- Cover over a drone's tubular arm. It gives the wiring and a speed controller somewhere to sit; the tube carries the rotor.
- Datum: the aircraft's centreline, measured out along the tube. Tube diameter: 15.875 mm.
- Inboard, a clamp ends at 54 mm.
- Outboard, the motor mount's shoulder is at 343 mm. A 19.3 mm square spigot, 6 mm long, points inward from it and must stop the cover turning.
- The speed controller (34 × 17 × 13 mm, 18 g) lies against the front from 165 to 199 mm.
- Cable ties go round the arm at 128, 182, 250 and 315 mm. The first holds a plug 21 mm wide.
- Outdoors, in sunlight.
- Four a year.

Leads, plug and controller need a flat face, which a round tube can't give. The cover is a 22 mm square channel, so the 21 mm plug stays within the height of its front flank.

Walls are 1.2 mm, since the tube takes the rotor's load. Thin flanks would cave in under a tight cable tie, so a 4 mm rib stands at each of the four tie positions. These ribs, one more near the outer end and an 8 mm one at the clamp are bored 16.2 mm to slide over the tube.

The channel's outer end is 19.6 mm wide inside and fits over the square spigot, which keys it. The underside is open and the top is cut into a triangular truss to save mass. The flanks stay closed.

It is filament-printed in ASA for sunlight, truss down, so that the layers run along the arm.

The model, in build123d:

```python
"""Middle arm."""

from build123d import *

middle_reach = 370
spar_bore = 16.2
yoke_length = 54
arm_size, arm_wall, arm_corner, arm_lip, arm_rib = 22, 1.2, 2, 0.8, 4
mount_inner = 27
spigot = 6
middle_ties = (128, 250, 315)
esc_size = (13, 17, 34)
middle_esc_at = 165
UP = (0, 0, 1)
UNDER = (Align.CENTER, Align.CENTER, Align.MAX)
OUT = (Align.MIN, Align.CENTER, Align.CENTER)


def at(x, y, z, out=UP):
    """A place whose z axis points along out."""
    return Plane((x, y, z), z_dir=out).location


def sink(places, d, depth):
    """Flat-bottomed holes, each down its place's z axis."""
    with Locations(*places):
        Cylinder(d / 2, depth, align=UNDER, mode=Mode.SUBTRACT)


reach = middle_reach
ribs = sorted([*middle_ties, middle_esc_at + esc_size[2] / 2])

start, end, inner = yoke_length + 0.2, reach - mount_inner, arm_size - 2 * arm_wall
stations = [start + 4, *ribs, end - spigot - 3]
with BuildSketch() as truss:
    for x0, x1 in zip(stations, stations[1:]):
        count = int((x1 - x0 - 24) // 15)
        for k in range(count):
            x, way = (x0 + x1) / 2 + 15 * (k - (count - 1) / 2), (1, -1)[k % 2]
            Polygon((x - 11, -7 * way), (x + 11, -7 * way), (x, 7 * way), align=None)
    fillet(truss.vertices(), 1)
with BuildPart() as sleeve:
    with BuildSketch(Plane.YZ.offset(start)) as section:
        Rectangle(arm_size, arm_size)
        fillet(section.vertices().group_by(Axis.Y)[-1], arm_corner)
        fillet(section.vertices().group_by(Axis.Y)[0], arm_lip)
    extrude(amount=end - start)
    with Locations((start, 0, -arm_wall)):
        Box(end - start, inner, arm_size, align=OUT, mode=Mode.SUBTRACT)
    with Locations(*[(x, 0, 0) for x in stations[1:]]):
        Box(arm_rib, inner, arm_size)
    with Locations((start, 0, 0)):
        Box(2 * arm_rib, inner, arm_size, align=OUT)
    sink([at(end, 0, 0, (1, 0, 0))], spar_bore, end)
    extrude(truss.sketch, arm_size, dir=UP, mode=Mode.SUBTRACT)

result = sleeve.part
```
